Under a gripper's body, a service window and the inner end of a jaw slot have to be shut against fingers, tools and coarse dirt (IP30).

- Datum: body's middle; the seat on the underside is z 0.
- Window: x −277 to −170, y −67 to −18.
- Jaw slot: 16 mm wide at y −36. The strips and bars beside it end at x −74 and hang 8.5 mm below the seat. The rubber lips that close the slot from below end there too, and hang 11.6 mm below the seat.
- Guide channel: open in the seat from y −56 to −16, 12 mm deep. It runs from the end plate to the strips and on above them.
- M4 threads in the seat: (−283, −9), (−176, −9), (−83, −9), (−283, −63), (−83, −63).
- Neighbours: end plate at x −299, skirt at y −88, another guide strip from y +2.
- A finger's foot passes 32 mm below the seat.
- It comes off for every change of seals. 400 a year.

One piece of 1.5 mm sheet does both jobs: a flat part over the window, and a tab bent down across the end of the slot. It is laser cut from 5052, with one bend.

The flat part runs from x −298.8 to the bend and from y −86.5 to 0. This fills the space between end plate, skirt and the neighbouring strip with small gaps. The tab's face stands at x −74.5, half a millimetre from the strips. It is 44 mm wide, 2 mm past the 40 mm guide channel on both sides. Beside the tab the flat part stops 3.5 mm short of the strips, so a tab narrower than the channel would leave gaps into it.

The tab reaches 12 mm below the seat. That covers the full 8.5 mm of strip and bar and the 11.6 mm of the lips, and stays 20 mm above the passing foot. Five button-head screws hold the cover, so it lifts away for service without disturbing the guides.

CAD program (CadQuery, mm):

```python
"""Blank cover. Here z 0 is the sheet's outer face; the face on the body's seat is at z 1.5. x and y run from the body's middle."""

import cadquery as cq

CLEAR = {3: 3.4, 4: 4.5, 5: 5.5, 6: 6.6, 8: 9, 10: 11}

BODY_L = 630
TRACK_Y = 36
END_T, SHEET_T, BEND_R = 16, 1.5, 1.5
HOUSING_X = BODY_L / 2 - END_T
JAW_X = 112
STRIP_L = 372
BLANK_SCREWS = [(-283, -9), (-176, -9), (-83, -9), (-283, -63), (-83, -63)]
TAB_X, TAB_W, TAB_H = JAW_X - STRIP_L / 2 - 0.5, 44, 12  # the blank cover's tab shuts the inner end of the jaw slot
COVER_X = HOUSING_X - 0.2
TAB_ROOT = TAB_X - BEND_R - SHEET_T
COVER_W, CORNER_R = 86.5, 2

sheet = (
    cq.Workplane("XY")
    .box(TAB_ROOT + COVER_X, COVER_W, SHEET_T, centered=False)
    .edges("|Z")
    .fillet(CORNER_R)
    .translate((-COVER_X, -COVER_W, 0))
)

tab = (
    cq.Workplane("XZ", origin=(0, -TRACK_Y, 0))
    .moveTo(TAB_ROOT - 1, SHEET_T)
    .lineTo(TAB_ROOT, SHEET_T)
    .tangentArcPoint((TAB_X, -BEND_R), relative=False)
    .lineTo(TAB_X, SHEET_T - TAB_H)
    .lineTo(TAB_X - SHEET_T, SHEET_T - TAB_H)
    .lineTo(TAB_X - SHEET_T, -BEND_R)
    .tangentArcPoint((TAB_ROOT, 0), relative=False)
    .lineTo(TAB_ROOT - 1, 0)
    .close()
    .extrude(TAB_W / 2, both=True)
)

holes = cq.Workplane("XY").pushPoints(BLANK_SCREWS).circle(CLEAR[4] / 2).extrude(SHEET_T)

cover = sheet.union(tab).cut(holes)

result = cover
```
